The rear of a switch unit needs a closing piece that also forms one side of a clamping groove. Taking the end of the barrel in front as datum, the groove must be 3.3 mm wide. The barrel is 24.4 mm outside and 21.6 mm inside, and switch holders clamp across the groove onto both sides, with loose blocks bearing from inside over 1.85 mm. In the middle a tower 13.6 mm wide offers a cup of 10.3 mm diameter and 0.8 mm deep, with its seat 3.7 mm behind the datum and a 2.3 mm hole for a thread-cutting screw. Each holder pulls with about 830 N. The cover's back face must lie 8.5 mm behind the datum, where the product's length of 64 mm ends. This face takes the knocks in a parcel, and users must be able to replace it with a screwdriver. Yearly quantity: 20,000.

The groove's edge must stay true under the holders' pull, so this is a moulding in stiff PBT with 30% glass. How it takes knocks is to be tested.

A central hub of 10 mm lands on the tower's seat. That contact alone sets the 3.3 mm groove, because the rim never touches the barrel. A lip 2.4 mm deep repeats the barrel's 24.4 and 21.6 mm, so holder and block find the same surfaces on both sides of the groove. The lip is longer than the 1.85 mm that the block needs.

One tapping screw through the hub holds the cover. Its head sits in a sink 3.4 mm deep, below the back face, where a knock can't reach it, and 1.4 mm of hub remains under it. The rim is 25 mm wide with a 0.8 mm chamfer and 96 fine serrations, and the back is dished 0.7 mm.

CAD program (build123d, mm):

```python
"""End cover. z = 0 on its back face, +z toward the barrel, whose end (the brief's datum) is at z = 8.5."""

import math
from functools import cache
from build123d import *

OVERALL_L = 64
FRONT_L = 18.5
REAR_L = 16
BARREL_D, BARREL_BORE, BARREL_END = 24.4, 21.6, 21
TOWER_END = 25.5
TOWER_SEAT = 0.8
SLOT_W = 3.3  # the groove between barrel and end cover
RIM_D, RIM_H, RIM_EDGE = 25, 2.8, 0.8
DISH_D, DISH_H = 18, 0.7
COVER_HUB_D = 10
COVER_SINK_D = 7.6
COVER_SINK_H = 3.4
COVER_HOLE = 3.2
SERRATIONS, SERRATION_H = 96, 0.15
UNIT_L = OVERALL_L - FRONT_L - REAR_L


def outline(corners, plane=Plane.XZ):
    """A sketch through corners (u, v) or (u, v, fillet); on XZ it is a section to revolve."""
    points = [tuple(c[:2]) for c in corners]
    clockwise = sum(a[0] * b[1] - a[1] * b[0] for a, b in zip(points, points[1:] + points[:1])) < 0
    with BuildSketch(plane) as sketch:
        Polygon(*(points[::-1] if clockwise else points), align=None)
        for u, v, radius in (c for c in corners if len(c) == 3):
            fillet(sketch.vertices().sort_by_distance((u, v, 0))[0], radius)
    return sketch.sketch


@cache
def make_end_cover():
    rim, lip, hub = RIM_D / 2, UNIT_L - BARREL_END - SLOT_W, UNIT_L - TOWER_END + TOWER_SEAT
    with BuildPart() as cover:
        revolve(outline([
            (COVER_HOLE / 2, COVER_SINK_H), (COVER_SINK_D / 2 - 0.05, COVER_SINK_H), (COVER_SINK_D / 2, DISH_H), (DISH_D / 2 - 0.1, DISH_H), (DISH_D / 2, 0),
            (rim - RIM_EDGE, 0), (rim, RIM_EDGE), (rim, RIM_H), (BARREL_D / 2, RIM_H), (BARREL_D / 2, lip), (BARREL_BORE / 2, lip),
            (BARREL_BORE / 2, RIM_H), (COVER_HUB_D / 2, RIM_H, 0.4),
            (COVER_HUB_D / 2, hub - 0.2), (COVER_HUB_D / 2 - 0.2, hub), (COVER_HOLE / 2, hub),
        ]))
        # One vee of the serration runs over the rim's face, round its chamfer and along its side.
        slant, h = math.tan(math.radians(22.5)), SERRATION_H
        track = [((DISH_D / 2 - 0.5, 0), (0, 1)), ((rim - RIM_EDGE, 0), (-slant, 1)), ((rim, RIM_EDGE), (-1, slant)), ((rim, RIM_H + 0.01), (-1, 0))]
        vees = [Face(Wire.make_polygon([(r + h * u, 0, z + h * v), (r - h * u, 3 * h, z - h * v), (r - h * u, -3 * h, z - h * v)])) for (r, z), (u, v) in track]
        vee = loft(vees, ruled=True, mode=Mode.PRIVATE)
        with PolarLocations(0, SERRATIONS):
            add(vee, mode=Mode.SUBTRACT)
    return cover.part


result = make_end_cover()
```
